- Covers a small pressure sensor on a circuit board inside a closed buoy, so that it reads air from a hose and not the hull's air.
- The same air goes on to a second sensor through another hose.
- Datum: the sensor's middle on the board's face.
- Sensor: 2 × 2 mm, 0.8 mm high.
- Neighbours on the board: a socket on each side along y, its near face 8.4 mm away; a row of pins along y at x −7.35 mm.
- Hoses: silicone, 2 mm bore, 4 mm outside, swelling to 4.6 mm where pushed on; both come from above.
- Pressure inside may stand 0.5 bar above the hull's air.
- Dry hull, −20 to 45 °C. Two a year.

Two hoses and one sensor have to share the gap between two sockets. The cap is therefore a slot shape, 15 mm long and 9 mm wide, which leaves 0.9 mm to each socket.

The barbs stand 6 mm apart, so the swollen hose ends clear each other by 1.4 mm. Each has a 2.8 mm shank, a 3.2 mm ridge and a 1.2 mm bore. Both open into one chamber 2.5 mm high, which clears the sensor by 1.7 mm and holds little air.

Walls and roof are 2 mm thick. The wall's foot is also the bonding face, with about 68 mm² of area. At 0.5 bar the chamber's 50 mm² lifts with only 2.5 N, so a bead of epoxy holds it and no screws are needed.

It is sintered in PA12, which needs no tool for two a year, and dipped in epoxy so that air does not leak through its pores. The bores are cleared with a wire before and after the dip.

CAD program (build123d, mm):

```python
"""Sensor cap. On the main barometer; the air goes on from it to the second."""

from build123d import *

DUCT_D = 1.2
BARB_D = (2.8, 3.2, 2.4)  # shank, ridge, tip
BARB_L = 7
BARB_CONE_L = 3
BARB_PITCH = 6
SENSOR_CAP_D = 9
SENSOR_CAP_H = 4.5
SENSOR_CAP_WALL = 2


def row(count, pitch):
    return [(k - (count - 1) / 2) * pitch for k in range(count)]


def barb():
    """A hose barb along z, without its bore."""
    shank, ridge, tip = (d / 2 for d in BARB_D)
    with BuildPart() as spigot:
        with BuildSketch(Plane.XZ):
            Polygon((0, 0), (shank, 0), (shank, BARB_L - BARB_CONE_L), (ridge, BARB_L - BARB_CONE_L), (tip, BARB_L), (0, BARB_L), align=None)
        revolve(axis=Axis.Z)
    return spigot.part


barb_count = 2

spigot, places = barb(), [(0, y, SENSOR_CAP_H) for y in row(barb_count, BARB_PITCH)]
with BuildPart() as cap:
    for d, height, mode in ((SENSOR_CAP_D, SENSOR_CAP_H, Mode.ADD), (SENSOR_CAP_D - 2 * SENSOR_CAP_WALL, SENSOR_CAP_H - SENSOR_CAP_WALL, Mode.SUBTRACT)):
        with BuildSketch():
            if barb_count > 1:
                SlotCenterToCenter((barb_count - 1) * BARB_PITCH, d, rotation=90)
            else:
                Circle(d / 2)
        extrude(amount=height, mode=mode)
    with Locations(*places):
        add(spigot)
        Hole(DUCT_D / 2)

result = cap.part
```
